This part closes the greased spur-gear case of a tilting welding head against dust and carries one end of the countershaft. With the tilt axis as origin, x across and z up, the case's face spans x = −1 to 92 and z = −101 to 36, with M4 threads at (84, 28), (26, 28), (9, −93) and (82, −93), 4 mm dowels at (71, 32) and (17, −96), and a gasket; a 30 mm trunnion collar stands out at the origin, and the countershaft's 16 × 5 mm bearing sits at (47.4, −37.15), starting level with the cover's inner face and loaded below 30 N. Bolt ends on the frame pass 11 mm outside that inner face as the head tilts, and 600 are needed a year.

The bearing's seat must line up with its partner in the case, and that decides most of this part. The M4 screws have 0.5 mm of play in their holes, enough to let the shaft lean, so two 4.05 mm holes locate the cover on the dowels.

A flat plate with a few pockets needs no casting pattern, so it is milled from 6061. The thickness follows from the seat: 5 mm of bearing, 0.4 mm for it to float and 0.6 mm of relief behind the inner ring make 6 mm, and 2 mm of an 8 mm plate remain as a closed, grease-tight floor.

The screw heads are sunk 4 mm, flush with the outside, so the frame's bolt ends pass with 3 mm to spare. A notch of 16 mm radius clears the trunnion's collar by 1 mm.

The model, in CadQuery:

```python
"""Case cover. Its inner face lies at z = 0 and looks up, into the case; x is the brief's x, and y is the brief's z, both from the tilt axis."""

from math import radians, sqrt, tan
import cadquery as cq

CLEARANCE = {3: 3.4, 4: 4.5, 5: 5.5, 6: 6.6, 8: 9}
COUNTERBORE = {4: 8, 5: 10, 8: 14}
BEARING = {6205: (25, 52, 15, 33.6), 6201: (12, 32, 10, 18.4), 688: (8, 16, 5, 10.6)}  # bore, outside, width, inner ring
DRAFT = 1.5
LEAD_IN, SEAT_PLAY = 0.6, 0.01  # every seat of the head is chamfered, and those of bearings are bored H7
SLOPE = tan(radians(DRAFT))
COLLAR_D = 30
WORM_X = 57.5
CASE_X = (-1, 92)
CASE_Z = (-101, 36)
MOTOR_Z = -81
CASE_COVER_T = 8
CASE_SINK = 4
DOWEL_SLIP = 4.05
CASE_SCREWS = [(84, 28), (26, 28), (9, -93), (82, -93)]
INNER_RING_ROOM = 12
CASE_DOWELS = [(71, 32), (17, -96)]
BEARING_FLOAT = 0.4
MODULE = 1
PINION_TEETH = 18
FIRST_TEETH = 72
COUNTER_TEETH = 22
SECOND_TEETH = 55
FIRST_SPAN, SECOND_SPAN = MODULE * (PINION_TEETH + FIRST_TEETH) / 2, MODULE * (COUNTER_TEETH + SECOND_TEETH) / 2
COUNTER_Z = (SECOND_SPAN**2 - FIRST_SPAN**2 + MOTOR_Z**2) / (2 * MOTOR_Z)
COUNTER_X = WORM_X - sqrt(SECOND_SPAN**2 - COUNTER_Z**2)

SEAT = {name: size[1] + SEAT_PLAY for name, size in BEARING.items()}
COVER_SEAT = BEARING[688][2] + BEARING_FLOAT

(left, right), (bottom, top) = CASE_X, CASE_Z

cover = (
    cq.Workplane("XY")
    .polyline([(left, 0), (left - bottom * SLOPE, bottom), (right + bottom * SLOPE, bottom), (right, 0),
               (right - top * SLOPE, top), (left + top / 2, top)])
    .close()
    .extrude(-CASE_COVER_T)
    .edges("|Z and (>Y or <Y)")
    .fillet(7)
    .pushPoints([(0, 0)])
    .hole(COLLAR_D + 2)
    .pushPoints(CASE_SCREWS)
    .hole(CLEARANCE[4])
    .pushPoints(CASE_DOWELS)
    .hole(DOWEL_SLIP)
)

# Blind bearing seat, with its lead-in and room for the inner ring
seat = (
    cq.Workplane("XZ", origin=(COUNTER_X, COUNTER_Z, 0))
    .polyline([(0, 0), (0, -COVER_SEAT - 0.6), (INNER_RING_ROOM / 2, -COVER_SEAT - 0.6), (INNER_RING_ROOM / 2, -COVER_SEAT),
               (SEAT[688] / 2, -COVER_SEAT), (SEAT[688] / 2, -LEAD_IN), (SEAT[688] / 2 + LEAD_IN, 0)])
    .close()
    .revolve(360, (0, 0), (0, 1))
)

# Counterbores for the screw heads, from the outer face
screw_heads = (
    cq.Workplane("XY", origin=(0, 0, -CASE_COVER_T))
    .pushPoints(CASE_SCREWS)
    .circle(COUNTERBORE[4] / 2)
    .extrude(CASE_SINK)
)

result = cover.cut(seat).cut(screw_heads)
```
